A tracked robot of about 2.4 kg runs on small wheels inside its plastic tracks. The same wheel serves on the ground, as idler and as return roller.

Requirements:
- Turn on two 625 ball bearings (5 x 16 x 5 mm), with a 10 mm shim, 1 mm thick, between their inner rings. The shim must stay centred until the axle is put in.
- The axle's centre is 12 mm above the track's running surface.
- The track has guide horns on both sides, 11.6 mm apart and 4.9 mm high above that surface. The wheel must steer the track by them without jamming.
- Carry 21 N at worst, in dust and on dry ground.
- 24,000 a year.

The axle height sets the diameter at 24 mm. Two bearings and the shim take 11 mm of width, which leaves 0.3 mm to the horn on each side.

I turn the wheel from 6061 bar, because the bearing seats need a true, firm press fit. They are 15.988 mm across, 0.012 mm under the bearing. Rim, groove and first seat are cut in one setting, and the second seat follows in a collet. The seats are masked when the rest is anodised.

Between the seats stays a web 1 mm wide with a 10.5 mm bore. It stops both outer rings and keeps the 10 mm shim within 0.25 mm of the axis.

The rim's edges slope from 24 mm down to 19.5 mm at the faces, over 2 mm of width. A horn that arrives off line meets the slope first and is led in, then bears on the flat face. A groove 21 mm across divides the rim into two lands.

CAD program (CadQuery, mm):

```python
"""Wheel."""

import cadquery as cq

WHEEL_D = 24
WHEEL_W = 11
WHEEL_FACE_D = 19.5
WHEEL_GROOVE_D = 21
BEARING_D = 16
BEARING_W = 5
BEARING_PRESS = 0.012
SHIM_D = 10
WHEEL_WEB_D = SHIM_D + 0.5  # keeps the shim on the axis until the axle comes


def turned(profile):
    """Revolves (radius, z) corners about z."""
    return cq.Workplane("XZ").polyline(profile).close().revolve(360, (0, 0), (0, 1))


def wheel_rim():
    """(radius, z) from one face to the middle: a chamfered disc, and half the groove."""
    face, rim = WHEEL_FACE_D / 2, WHEEL_D / 2
    return [(face, 0), (rim, 2), (rim, 3), (WHEEL_GROOVE_D / 2, 4.5)]


seat, web = (BEARING_D - BEARING_PRESS) / 2, WHEEL_WEB_D / 2
half = [(web, BEARING_W), (seat, BEARING_W), (seat, 0.3), (seat + 0.3, 0), *wheel_rim()]
wheel = turned(half + [(r, WHEEL_W - z) for r, z in reversed(half)])

result = wheel
```
